- Holds a standard servo that works a bait door, inside a dry boat hull.
- Datum: the servo's middle line, at the forward face of its mounting ears.
- The case is 40 x 20 mm and runs on forward through the bracket. The ears have four clearance holes for M3, 48 x 10 mm apart, and are 2.5 mm thick. The screws come from aft, with no room to hold nuts.
- Two plastic posts stand 14 mm below the middle line and 14 mm ahead of the datum, 52 mm apart, with pilots for 2.9 mm tapping screws.
- Stall torque 2 N m about the servo's shaft, either way.
- The servo is fitted to its bracket first; the pair then drops in from above.
- 4,000 a year.

At a stall the posts see 2 / 0.052 = 38 N up on one side and down on the other. A bent sheet bracket takes that easily and can hold threads, so the ears need no nuts. I use 3 mm aluminium 5052, which bends without cracking and gives M3 six turns of thread.

The upright plate is 62 mm wide and bridges the servo with an opening 40.6 mm wide. The opening runs down through the bend, because the 3 mm inside radius would otherwise foul the case. That leaves two feet, each 10.7 mm wide, with 3.4 mm holes over the posts. At the bend a foot sees 38 N x 12.5 mm = 0.48 N m, which is about 30 MPa. The outline is laser-cut and the feet are bent in one stroke. The four M3 holes are drilled and tapped only after that: the lower two end 1.5 mm above the bend, which would pull them oval if they were cut in the flat sheet. Tumbling rounds the edges near the wires.

CAD program (CadQuery, mm):

```python
"""Servo bracket. A bridge over a standard servo, with tapped holes 48 x 10; its origin is on the servo's middle line."""

import cadquery as cq

M3_CLEAR = 3.4
CRANK_AT = (62, 146)
SERVO_Y = 465
SERVO_CASE = (40, 20, 36)
SERVO_HOLES = (48, 10)
SERVO_TAB = 6.5
BRACKET_T, BRACKET_FEET, BRACKET_SCREW_Y = 3, 52, 488
SHELF_Z = 132
BRACKET_Y = SERVO_Y + SERVO_TAB + 2.5

BRACKET_HALF, BRACKET_TOP, BRACKET_FOOT = 31, 16, 19

base, t = SHELF_Z - CRANK_AT[1], BRACKET_T
bracket = (
    cq.Workplane("YZ")
    .moveTo(0, BRACKET_TOP)
    .lineTo(0, base + 2 * t)
    .tangentArcPoint((2 * t, base), relative=False)
    .lineTo(BRACKET_FOOT, base)
    .lineTo(BRACKET_FOOT, base + t)
    .lineTo(2 * t, base + t)
    .tangentArcPoint((t, base + 2 * t), relative=False)
    .lineTo(t, BRACKET_TOP)
    .close()
    .extrude(BRACKET_HALF, both=True)
    .edges("|Y").edges(">Z").fillet(3)
)

x, z = SERVO_CASE[0] / 2 + 0.3, SERVO_CASE[1] / 2 + 0.3
case = cq.Workplane("XY", origin=(0, -1, base - 1)).box(
    2 * x, BRACKET_FOOT + 2, z - base + 1, centered=(True, False, False)
)
servo_holes = (
    cq.Workplane("XZ")
    .rarray(*SERVO_HOLES, 2, 2)
    .circle(3 / 2)
    .extrude(t + 1, both=True)
)
foot_holes = (
    cq.Workplane("XY", origin=(0, BRACKET_SCREW_Y - BRACKET_Y, base - 1))
    .rarray(BRACKET_FEET, 1, 2, 1)
    .circle(M3_CLEAR / 2)
    .extrude(t + 2)
)

result = bracket.cut(case).cut(servo_holes).cut(foot_holes)
```
